Vials in a freezer box are told apart by a colour seen from above. Design the piece that carries it.

It fits a blind socket in the top of a polypropylene cap. From the cap's top face, the socket is 10.8 mm in diameter and 4.7 mm deep, smooth, with a lead-in 0.15 mm wide and 0.8 mm deep. At the bottom is a ledge with a 9.3 mm opening into a closed hollow. The piece should end flush with the cap.

Lab staff must be able to press it in and prise it out with a pick, at about 10 to 20 N, while the vial stays closed. It must not drop out when the vial is turned over. It sees 121 °C in the autoclave and deep cold in storage, but never the specimen. We need five million a year in several colours.

A smooth socket offers nothing to snap into, so the piece has to hold by friction. A full ring with an interference fit would be stiff, and its force would vary strongly with moulding tolerance. Instead, three pads measure 11.3 mm across, 0.5 mm over the socket, and the 10.1 mm skirt gives between them. It has 0.35 mm of room a side, for a bulge of up to about 0.27 mm.

Pads of 11.1 mm on a 0.7 mm skirt would take an estimated 13 N to slide, but 4 to 22 N with pads and socket each moulded to ±0.1 mm. The loosest inserts would thus fall 6 N short of the 10 to 20 N asked for, and the tightest exceed it by 2 N. Pressing in takes more, as the pads climb the lead-in: about 18 N, and 30 N for the tightest, 10 N too much. The force follows the overlap, so larger pads alone would raise that further. So the skirt is only 0.58 mm thick, which leaves it about 57% of that stiffness, and the larger pads are held to ±0.05 mm. We ask the cap's designer to hold the socket's 10.8 mm to ±0.05 mm as well. The overlap is then 0.4 to 0.6 mm, for an estimated 10 to 15 N to slide it and at most about 20 N to press it in, to be tested on trial mouldings, new and autoclaved.

The pads are wider than the lead-in's 11.1 mm mouth, so their own ramp has to start them. It rises from 10.5 mm at the foot, at 22°; from the skirt's 9.8 mm it would be 37°, and harder to press in.

It is pigmented medical polypropylene, which bears the autoclave, injection moulded in a straight pull and parted at the pads. The top, which the pick lifts, is 0.7 mm thick and the skirt 0.58 mm, with 0.7° of draft.

The foot narrows to 9.8 mm, or 10.5 mm at the pads, which leads it into the socket yet still lands on the ledge round the 9.3 mm opening. At 4.7 mm high, the top is flush. A 1.5 mm square hole, off centre, lets the trapped air out and takes the pick.

The part in CadQuery (millimetres):

```python
"""Colour insert. Z = 0 is its foot on the socket's ledge, 4.7 mm below the cap's top face."""

from math import radians, tan
import cadquery as cq

INSERT_H = 4.7
INSERT_D = 10.1  # leaves the skirt room to bulge in the 10.8 socket
PICK_HOLE = 1.5
PICK_CORNER = 0.3
PICK_R = 3.4
INSERT_WALL = 0.7  # the top, which the pick lifts
SKIRT_WALL = 0.58  # thinner, to keep the force down
INSERT_DRAFT = 0.7
FOOT_D = 9.8  # the skirt's tapered lead-in
PADS = 3  # they press into the socket, and the skirt gives between them
PAD_ARC = 24
PAD_D = 11.3  # held to 0.05 either way, as the socket must be too
PAD_FOOT_D = 10.5  # keeps the ramp gentle
PAD_LAND = 0.5
PAD_RAMP = 1.0

inner_r, ceiling_z = INSERT_D / 2 - SKIRT_WALL, INSERT_H - INSERT_WALL
lean = tan(radians(INSERT_DRAFT))
pad_z = PAD_RAMP + PAD_LAND

body = (
    cq.Workplane("XZ")
    .polyline([
        (inner_r, 0), (FOOT_D / 2, 0), (INSERT_D / 2, PAD_RAMP),
        (INSERT_D / 2 - lean * (INSERT_H - PAD_RAMP), INSERT_H),
        (0, INSERT_H), (0, ceiling_z), (inner_r - lean * ceiling_z, ceiling_z),
    ])
    .close()
    .revolve(360, (0, 0, 0), (0, 1, 0))
)

pad = (
    cq.Workplane("XZ")
    .polyline([
        (FOOT_D / 2, 0), (PAD_FOOT_D / 2, 0), (PAD_D / 2, PAD_RAMP),
        (PAD_D / 2, pad_z), (FOOT_D / 2, pad_z + PAD_RAMP),
    ])
    .close()
    .revolve(PAD_ARC, (0, 0, 0), (0, 1, 0))
)
for k in range(PADS):
    body = body.union(pad.rotate((0, 0, 0), (0, 0, 1), k * 360 / PADS - PAD_ARC / 2))

# The hole vents the socket and takes a pick
pick_hole = (
    cq.Workplane("XY", origin=(PICK_R, 0, INSERT_H))
    .rect(PICK_HOLE, PICK_HOLE)
    .extrude(-INSERT_WALL)
    .edges("|Z")
    .fillet(PICK_CORNER)
)

result = body.cut(pick_hole)
```
